Each pole of our 228 A contactor breaks at two places. A moving bridge lifts off two fixed contacts, and each arc must run outward into steel splitter plates. Design the fixed contact.

The datum is its M5 screw hole on the insulating deck; outward is positive.
- Ribs on the deck, 20.3 mm apart, flank the contact.
- A contact tip, 18 mm wide, 12 mm long and 2 mm thick, is centred at -21, its underside 20 mm above the deck.
- From the tip, the bridge carries the current inward.
- The splitters' notches end at -7.5.
- The screw head is 9.5 mm across and is driven from above.
- A 20 mm wide bar joins at +28 on an M8 stud pressed into an 8 mm hole.
- Moving parts come as near as -38.
- In a 17 kA fault the tip is pushed down with about 156 N, estimated.
- -20 to +50 °C inside a warm cabinet.
- 6,000 a year.

The arc has to be driven outward, and the contact's own current can do it. A straight bar would carry current inward, the same way as the bridge. Bent back on itself, it carries current outward under the tip, against the bridge's direction. The two then form a loop whose field pushes the arc outward.

The part is 20 x 5 mm copper bar, bent over a mandrel to a hairpin 20 mm high. The inside radius is 5 mm, equal to the thickness. Away from the holes it carries 228 / 100 = 2.3 A/mm². The fault's push would give 156 x 13.5 / 83 mm³ = 25 MPa in a straight bar. In so tight a bend the inner face takes 1.3 times that, and with 156 / 100 = 1.6 MPa of direct compression about 34 MPa. Copper softened by brazing can yield at little more, so a cooled jaw keeps the bend hard while the tip is brazed on.

The upper leg runs 9.5 mm past the tip as a runner for the arc, ending 2 mm beyond the splitters' notches. It stops 5.5 mm before the screw's axis, so the 9.5 mm head still passes. The lower leg ends 12 mm beyond the stud.

It is silver plated after the tip is brazed on, so the bolted joint does not oxidise.

The model, in build123d:

```python
"""Fixed contact. A hairpin: its upper leg and the bridge form a loop, whose field drives the arc off the tip and along the runner into the splitters. Origin: its screw."""

from build123d import *

BAR_W, BAR_T, BAR_END = 20, 5, 12  # 228 A at 2.3 A/mm2
CONTACT_IN, CONTACT_SCREW_Y, TERMINAL_Y = 15, 52, 80
HAIRPIN_H, RUNNER_Y = 4 * BAR_T, 46.5  # a fixed contact turns back under its tip, and runs on past the splitters' throat
CLEAR = {3: 3.4, 4: 4.5, 5: 5.5, 6: 6.6, 8: 9}
CUT = Mode.SUBTRACT


def holes(spots, d, start, end, plane=Plane.XY):
    with Locations(*[plane.location * Pos(u, v, (start + end) / 2) for u, v in spots]):
        Cylinder(d / 2, abs(end - start), mode=CUT)


fold, runner, end = (y - CONTACT_SCREW_Y for y in (CONTACT_IN + HAIRPIN_H / 2, RUNNER_Y, TERMINAL_Y + BAR_END))
with BuildPart() as contact:
    with BuildSketch(Plane.YZ):
        with Locations((fold, HAIRPIN_H / 2)):
            Circle(HAIRPIN_H / 2)
            Circle(HAIRPIN_H / 2 - BAR_T, mode=CUT)
            Rectangle(HAIRPIN_H, HAIRPIN_H, align=(Align.MIN, Align.CENTER), mode=CUT)
        for stop, level in ((end, 0), (runner, HAIRPIN_H - BAR_T)):
            with Locations((fold, level)):
                Rectangle(stop - fold, BAR_T, align=Align.MIN)
    extrude(amount=BAR_W / 2, both=True)
    holes([(0, 0)], CLEAR[5], 0, BAR_T)
    holes([(0, TERMINAL_Y - CONTACT_SCREW_Y)], 8, 0, BAR_T)

result = contact.part
```
